On a belt-driven shaft, the pulley sits some way outside the nearest bearing. This part keeps that distance and stops the belt from wandering toward the bearing. Distances are from the pulley's inner face.

- Shaft: 4.995 mm. A nut on its end presses pulley, this part and the bearing together.
- Bearing: inner ring 5 mm bore, 6.9 mm outside, its face at 14.6 mm. Nothing else on it may be touched.
- A fixed spring with a 9 mm bore lies just in front of the bearing. The housing bore that leads to it is 9.6 mm wide.
- Belt: 3 mm wide, 16 mm over its back on the pulley. The pulley's tips are at 14.8 mm.
- Housing pocket around the pulley: 17.6 mm diameter, its floor at 1.0 mm.
- Speed 1,400 rpm, dry. Make 1,500 a year.

Spacing and guiding can be one turned piece: a thin flange on a long sleeve. I use 303 stainless, which turns well and needs no coating that would change the length.

The flange is 16.5 mm across. It stands 0.25 mm above the belt's back and clears the pocket's wall by 0.55 mm. At 0.6 mm thick, it leaves 0.4 mm to the pocket's floor. It is faced last, because it sets how true the pulley runs.

The sleeve is 6.8 mm outside, so it bears on the inner ring alone and passes the spring with 1.1 mm to spare. Its 5.1 mm bore slides over the shaft, which leaves a wall of 0.85 mm. The total length is 14.6 mm.

CAD program (CadQuery, mm):

```python
"""Pulley collar. Inner flange of the pulley, on a sleeve that bears on the bearing's inner ring."""

import cadquery as cq

LEAD_IN = 0.3
WORM_BEARING = (5, 11, 5, 6.9, 7.2)  # bore, outside, width, inner ring's outside, outer ring's bore
WORM_BEARING_X = 14
WORM_BEARING_END = WORM_BEARING_X + WORM_BEARING[2]
BELT_X = -35.5
WORM_PULLEY_W = 3.8
WORM_PULLEY_X = BELT_X - WORM_PULLEY_W / 2
FLANGE_D = 16.5
COLLAR_BORE = 5.1
COLLAR_D = 6.8
COLLAR_T = 0.6
COLLAR_X = WORM_PULLEY_X + WORM_PULLEY_W
COLLAR_L = -WORM_BEARING_END - COLLAR_X
profile = [(COLLAR_BORE, 0), (FLANGE_D, 0), (FLANGE_D, COLLAR_T), (COLLAR_D, COLLAR_T),
           (COLLAR_D, COLLAR_L - LEAD_IN), (COLLAR_D - 2 * LEAD_IN, COLLAR_L), (COLLAR_BORE, COLLAR_L)]

result = (
    cq.Workplane("XZ")
    .polyline([(d / 2, z) for d, z in profile])
    .close()
    .revolve(360, (0, 0, 0), (0, 1, 0))
)
```
